A control box on an outdoor sculpture must keep out showers from above. Design the seal between box and lid; one is needed a year. Datum: the centre of the box.

- Rim of the box: 52 × 96 mm outside, corner radius 4 mm, walls 2 mm thick. Round screw posts of 7.5 mm diameter stand at x = ±21.5, y = ±43.5, level with the rim.
- Lid: flat, of the same outline. Spacers 5.4 mm in diameter surround its four screws and hold the closed gap at 2 mm.
- A panel nut, 15 mm across flats, sits under the lid at x = 0, y = −22.
- Lid and box are printed plastic with a slightly rough surface.
- The lid comes off for service, and the seal must stay with it.

Rough printed faces and a light plastic lid call for something soft, so the seal is foam, 3 mm thick. The spacers stop the lid at 2 mm, which squeezes it by a third however hard the screws are driven. It is cut from sheet round a template and glued to the lid.

The outline follows the box, 52 × 96 mm with 4 mm corners. The opening is 42 × 78 mm. That leaves a 5 mm band along the sides, wider than the 2 mm walls, so a slightly misplaced lid still seals. At the ends the band is 9 mm wide and covers the screw posts.

Four 5.4 mm holes fit round the spacers, with 1.8 mm of foam left towards the outside and 2.9 mm towards the rounded corners of the opening. The panel nut sits well inside the opening.

The model, in build123d:

```python
"""Lid gasket."""

from build123d import *

GASKET_T = 3
BOX = (52, 96, 60)
LID_SCREWS = (21.5, 43.5)
LID_SPACER_D = 5.4
LID_WINDOW = (42, 78)
SIDES = (1, -1)
LID_HOLES = [(i * LID_SCREWS[0], k * LID_SCREWS[1]) for i in SIDES for k in SIDES]

with BuildPart() as gasket:
    with BuildSketch():
        RectangleRounded(BOX[0], BOX[1], 4)
        RectangleRounded(*LID_WINDOW, 4, mode=Mode.SUBTRACT)
        with Locations(*LID_HOLES):
            Circle(LID_SPACER_D / 2, mode=Mode.SUBTRACT)
    extrude(amount=GASKET_T)

result = gasket.part
```
